Infrared sensors in the front bumper of a round floor robot look out between 54 and 63 mm above the floor, and this part is the window that they look through. It closes an opening from 38 to 67 mm up, whose edges flare outward by 3° and whose ends lie on a plane 37 mm ahead of the robot's upright axis; the skin around it has a radius of 162 mm at 25 mm height and leans inward by 0.6°, and seven posts, 4 mm wide, at 0, ±14, ±42 and ±70° from straight ahead, back the window 2.1 mm inside the skin. The robot weighs 2.9 kg and runs into walls and chair legs at 0.3 m/s, the window may stand up to 3 mm proud, and 100,000 are needed a year.

The window has to pass infrared and take a knock of 2.9 × 0.3² ÷ 2 = 0.13 J, again and again. Dark-dyed polycarbonate does both, and a polished injection mould gives the clear face.

The band spans 153° of arc. At its ends the outer face still leans 13° to the front-to-back direction, so the mould can open straight to the front without slides. The upper and lower edges follow the opening's 3° flare, which serves as their draft: along the mould's way it gives 3° in the middle and still 0.7° at the ends, where the flare points mostly sideways.

The wall is 2.05 mm, which leaves 0.05 mm before the posts for adhesive. The gap round the edge is 0.15 mm.

A ridge between 40.5 and 44.5 mm up stands 1.7 mm proud. A flat wall ahead touches this ridge first, so scratches gather there and not in front of the sensors.

The part in CadQuery (millimetres):

```python
"""Window band."""

import math
import cadquery as cq

DRAFT = 0.6
SLOPE = math.tan(math.radians(DRAFT))
WALL = 2
BODY_R = 162
SKIRT_Z = 25
WINDOW_Z, WINDOW_END_X, WINDOW_FLARE, RIDGE_Z, RIDGE_R = (38, 67), -37, 3, 44.5, 163.6


def skin_r(z):
    return BODY_R - (z - SKIRT_Z) * SLOPE


def spun(*corners):
    """The profile (r, z) revolved about an upright axis."""
    return cq.Workplane("XZ").polyline(corners).close().revolve(360, (0, 0), (0, 1))


def window_room(play=0, far=175):
    """The opening for the window band: it flares outward, and reaches just into the mullions."""
    (z0, z1), flare = WINDOW_Z, (far - BODY_R + WALL) * math.tan(math.radians(WINDOW_FLARE))
    inner = lambda z: (skin_r(z) - WALL - 0.1 + play / 3, z)
    band = spun(inner(z0 + play), (far, z0 + play - flare), (far, z1 - play + flare), inner(z1 - play))
    side = (
        cq.Workplane("XY")
        .box(300 + WINDOW_END_X - play, 600, 110, centered=(False, True, False))
        .translate((-300, 0, 0))
    )
    return band.intersect(side)


def make_window_band():
    z0, z1 = WINDOW_Z
    band = spun(
        (150, z0 - 2),
        (skin_r(z0), z0 - 2),
        (skin_r(z0), z0 + 0.3),
        (RIDGE_R, z0 + 2.5),
        (RIDGE_R - 0.1, RIDGE_Z),
        (skin_r(RIDGE_Z + 2), RIDGE_Z + 2),
        (skin_r(z1 + 2), z1 + 2),
        (150, z1 + 2),
    )
    return band.intersect(window_room(0.15))


result = make_window_band()
```
